- Sits at the lower end of a telescopic shaft's centre member and guides three sliding tubes, through which the torque passes.
- Datum: shaft axis and this part's underside.
- Centre: a steel plug of 19.96 mm with a 5 mm cross hole, 9 mm above the underside. A 5 × 28 mm dowel pin goes through it, entering at 180°. It must be removable.
- Tubes: 15.8 mm, on 27 mm radius at 0°, 120° and 240°.
- Each tube runs in a slit plastic bush of 19.94 mm with a 24 mm flange on top and a snap barb below. Its slit is 2.5 mm wide and faces the shaft axis. An 18 × 1 mm O-ring round it, at mid-height, bears on this part's bore. The bushes are cut to suit this part's height.
- Torque: 12 Nm, so about 150 N at each tube.
- Hosed daily; dirt must wash out.
- 120 a year.

Three tubes slide freely only if their bores are parallel and truly spaced, so all four bores are reamed in one set-up. The star is milled from 6061 plate, because it swings with the shaft.

The sleeves are 45 mm high, nearly three tube diameters, so that the tubes don't cock and jam. They are 24 mm across, like the bush flanges, with 20 mm bores. Between them the web is only 18 mm high, with hollow flanks.

The pin enters through a flank, where only 5 mm of metal covers the centre bore. Its seat ends in a cone 3.2 mm beyond the bore. There the torque presses with about 510 N on 15 mm², or 34 MPa. A 3 mm hole runs on from the cone, so that a drift can push the pin out once the tube and bush opposite are removed.

Water reaches the running surfaces through the bushes' slits, which face the shaft axis. Holes in the outer side of the sleeves alone, even 70° round to each side, would miss the slits by at least 110° and end on closed plastic. So two 3 mm holes run right across each sleeve, drilled from outside through both walls, and their inner ends open into the slit. They lie 37 and 20 mm above the underside, one above the O-ring and one below. The lower one passes 0.5 mm over the web, where it would otherwise end on the centre plug, and 0.5 mm under the O-ring.

The part in CadQuery (millimetres):

```python
"""Guide star. The pin stops in the cone of its seat. A drift reaches it through the 3 mm hole opposite, once that tube and its bush are out."""

import math
import cadquery as cq

LEAD = 0.5  # lead-in chamfer
TIGHT = 0.02
STAR_R = 27
GUIDE_SLEEVE = 24
STAR_WAIST = 15
STAR_WEB = 18
GUIDE_H = 45
BAND_Z, BAND_H, BAND_D, FLUSH_D, FLUSH_Z = 21, 6, 22.4, 3, (STAR_WEB + 2, 37)  # waist and flushing holes of the guide's sleeves; the holes pass over the web
CENTRE_D = 20
SLIDE_SEAT = 20
GUIDE_PIN = 5
GUIDE_PIN_SEAT = 29.2


def polar(r, angle):
    return r * math.cos(math.radians(angle)), r * math.sin(math.radians(angle))


def bolt_circle(d, count, first=0):
    return [polar(d / 2, first + 360 * k / count) for k in range(count)]


def level(z):
    return cq.Workplane("XY", origin=(0, 0, z))


STAR = bolt_circle(2 * STAR_R, 3)


def star_section(sleeve):
    """Three sleeves joined by hollow flanks."""
    x, y = polar(STAR_R, 60)
    r = sleeve / 2
    flank = (y**2 + (STAR_WAIST - x) ** 2 - r**2) / (2 * (r + x - STAR_WAIST))
    # where the first sleeve runs into its flank
    hx, hy = polar(STAR_WAIST + flank, 60)
    share = r / (r + flank)
    tx, ty = STAR_R + (hx - STAR_R) * share, hy * share
    reach, turn = math.hypot(tx, ty), math.degrees(math.atan2(ty, tx))

    section = cq.Workplane("XY").moveTo(*polar(reach, -turn))
    for a in (0, 120, 240):
        section = section.threePointArc(polar(STAR_R + r, a), polar(reach, a + turn))
        section = section.threePointArc(polar(STAR_WAIST, a + 60), polar(reach, a + 120 - turn))
    return section.close()


def make_star(height, sleeve):
    sleeves = level(STAR_WEB).pushPoints(STAR).circle(sleeve / 2).extrude(height - STAR_WEB)
    return star_section(sleeve).extrude(STAR_WEB).union(sleeves, clean=False)


star = make_star(GUIDE_H, GUIDE_SLEEVE)
star = star.copyWorkplane(level(GUIDE_H)).pushPoints(STAR).cskHole(SLIDE_SEAT, SLIDE_SEAT + 2 * LEAD, 90, clean=False)
bands = level(BAND_Z).pushPoints(STAR).circle((GUIDE_SLEEVE + 1) / 2).circle(BAND_D / 2).extrude(BAND_H)
star = star.cut(bands, clean=False)
star = star.copyWorkplane(level(STAR_WEB)).pushPoints([(0, 0)]).cskHole(CENTRE_D, CENTRE_D + 2 * LEAD, 90, clean=False)

flush_holes = (
    cq.Workplane("YZ", origin=(STAR_R + GUIDE_SLEEVE / 2, 0, 0))
    .pushPoints([(0, z) for z in FLUSH_Z])
    .circle(FLUSH_D / 2)
    .extrude(-(GUIDE_SLEEVE + 1))  # through both walls: the bush's slit faces the shaft axis
)
for a in (0, 120, 240):
    star = star.cut(flush_holes.rotate((0, 0, 0), (0, 0, 1), a), clean=False)

pin_mouth = (-STAR_WAIST - 1, 0, STAR_WEB / 2)
pin_d = GUIDE_PIN - TIGHT
drift_hole = cq.Workplane("YZ", origin=pin_mouth).circle(FLUSH_D / 2).extrude(60)
pin_seat = (
    cq.Workplane("XZ", origin=pin_mouth)
    .polyline([
        (0, 0),
        (0, pin_d / 2 + 1 + LEAD),
        (1 + LEAD, pin_d / 2),
        (GUIDE_PIN_SEAT, pin_d / 2),
        (GUIDE_PIN_SEAT + 0.3 * pin_d, 0),  # the drill's point
    ])
    .close()
    .revolve(360, (0, 0), (1, 0))
)
star = star.cut(drift_hole, clean=False).cut(pin_seat, clean=False)

result = star
```
